- A strapped-on 350 g battery rides on this part, above the electronics of a small quadcopter.
- Datum: hub centre, y to the nose. Six M3 supports: (±12.6, 25.6), (±15, -25.6) and (±12.6, -78.6).
- The front supports belong to 5 mm thick side plates at x = ±12.6, which rise in a step at y = 29.4.
- The battery rests on a rubber pad between y = 18 and y = -62, up to 34 mm wide, and presses with 35 N in a hard pull-out. Nothing may stand up under it.
- Straps loop underneath. The battery lead must get down to the boards near the front, where a roof plate begins at y = 31.
- Board screws end 2 mm below the underside.
- Propeller tips pass 25 mm from the centreline at y = ±69.5.
- Outdoor use, 2,000 a year.

The longest span between supports is 53 mm. In 2.5 mm carbon plate, with about 20 mm of width left beside the windows, 35 N at mid-span gives 464 / 20.8 = 22 MPa, so there is room to cut windows and save mass.

The plate is routed, 112 mm long and 36.6 mm wide. Its front edge stops 0.3 mm short of the side plates' steps, which place it before the screws go in. In the middle the front edge is set back to y = 26.4, leaving a 4.6 mm gap to the roof for the battery lead.

All six screws are countersunk to 6.3 mm, so their heads lie practically level with the top. The outline is chamfered 0.3 mm on both faces, because a strap pulled round a raw carbon edge would be cut. At the tail the plate stays about 8 mm clear of the propellers.

The model, in FreeCAD:

```python
"""Deck. The battery's straps loop under it, so both faces are chamfered."""

import math

import FreeCAD as App
import Part
from FreeCAD import Vector

PLATE_T = 2.5
EDGE = 0.3  # chamfer on the outline, which wires, straps and hands pass
M3_CLEAR = 3.2
COUNTERSINK_D = 6.3
CAMERA_GAP = 20.2  # clear width between the side plates, which hold a camera further forward
SIDE_T = 5
RAIL_X = (CAMERA_GAP + SIDE_T) / 2
HUB_Y = 25.6
TAIL_Y = -78.6
CORNER_BOLT = (15, HUB_Y)
STEP_Y = 29.4
STEP_PLAY = 0.3  # between the deck and the side plates' steps
DECK_OUTLINE = [(8.2, 26.4, 2), (10.2, STEP_Y - STEP_PLAY, 0.8), (14.9, STEP_Y - STEP_PLAY, 1), (17.6, 24, 4), (17.6, 16.5, 3),
                (17.1, 15, 3), (17.1, -21.5, 3), (18.3, -24, 3), (18.3, -27, 3), (15.4, -30.5, 3), (13.7, -70.7, 2),
                (16.8, -73.8, 2), (16.8, -80, 3), (14.6, -83, 1), (9.2, -83, 1), (9.2, -78, 1.5), (0, -74.5, 1.5)]
DECK_LEAD_WINDOW = [(3, 18.4, 0.9), (3, 3.8, 1.1), (9, 13.5, 1.2)]
DECK_WINDOWS = [[(2.6, -2.6, 1.5), (9, -12.4, 1.1), (9, 3.8, 1.2)],
                [(3, -10, 1.1), (3, -24.6, 1), (9, -19.6, 1.5)],
                [(4, -32.3, 1.5), (3.5, -49, 1.5), (7.6, -54.3, 1), (9.3, -30, 1.2), (7.2, -30, 1.5)]]
AERIAL_SLOT = [(0, -48.7, 0.8), (3.5, -58.9, 1.5), (0.7, -61.6, 0.4), (2.5, -63.5, 0.8), (0.7, -65.4, 0.4), (3.5, -68, 0.8), (0, -70.2, 0.8)]


def rounded(corners):
    """A polygon with a radius of its own at each corner."""
    bends = []
    for before, corner, after in zip(corners[-1:] + corners[:-1], corners, corners[1:] + corners[:1]):
        x, y, radius = corner
        point = Vector(x, y, 0)
        back = (Vector(before[0], before[1], 0) - point).normalize()
        ahead = (Vector(after[0], after[1], 0) - point).normalize()
        inward = (back + ahead).normalize()
        half_angle = back.getAngle(ahead) / 2
        setback = radius / math.tan(half_angle)
        bends.append((point + back * setback,
                      point + inward * (radius / math.sin(half_angle) - radius),
                      point + ahead * setback))
    edges = []
    for bend, following in zip(bends, bends[1:] + bends[:1]):
        edges.append(Part.Arc(*bend).toShape())
        edges.append(Part.LineSegment(bend[2], following[0]).toShape())
    return Part.Face(Part.Wire(edges))


def across(corners):
    """The same corners on the left side, in the reverse order."""
    return [(-x, y, *rest) for x, y, *rest in reversed(corners) if x]


def behind(corners):
    """The same corners on the other side of the x axis, in the reverse order."""
    return [(x, -y, *rest) for x, y, *rest in reversed(corners) if y]


def whole(half):
    return half + across(half)


def pairs(windows):
    return [side for window in windows for side in (window, across(window))]


HUB_POSTS = whole(behind([CORNER_BOLT]))
TAIL_POSTS = whole([(RAIL_X, TAIL_Y)])
DECK_SCREWS = whole([(RAIL_X, HUB_Y)]) + HUB_POSTS + TAIL_POSTS

deck = rounded(whole(DECK_OUTLINE)).extrude(Vector(0, 0, PLATE_T))
deck = deck.makeChamfer(EDGE, [edge for edge in deck.Edges if edge.BoundBox.ZLength < PLATE_T / 2])

for window in pairs([DECK_LEAD_WINDOW] + DECK_WINDOWS) + [whole(AERIAL_SLOT)]:
    deck = deck.cut(rounded(window).extrude(Vector(0, 0, PLATE_T)))

sink_depth = (COUNTERSINK_D - M3_CLEAR) / 2  # 90 degree countersink
for x, y in DECK_SCREWS:
    deck = deck.cut(Part.makeCylinder(M3_CLEAR / 2, PLATE_T, Vector(x, y, 0)))
    deck = deck.cut(Part.makeCone(M3_CLEAR / 2, COUNTERSINK_D / 2, sink_depth, Vector(x, y, PLATE_T - sink_depth)))

result = deck
Part.show(result)
```
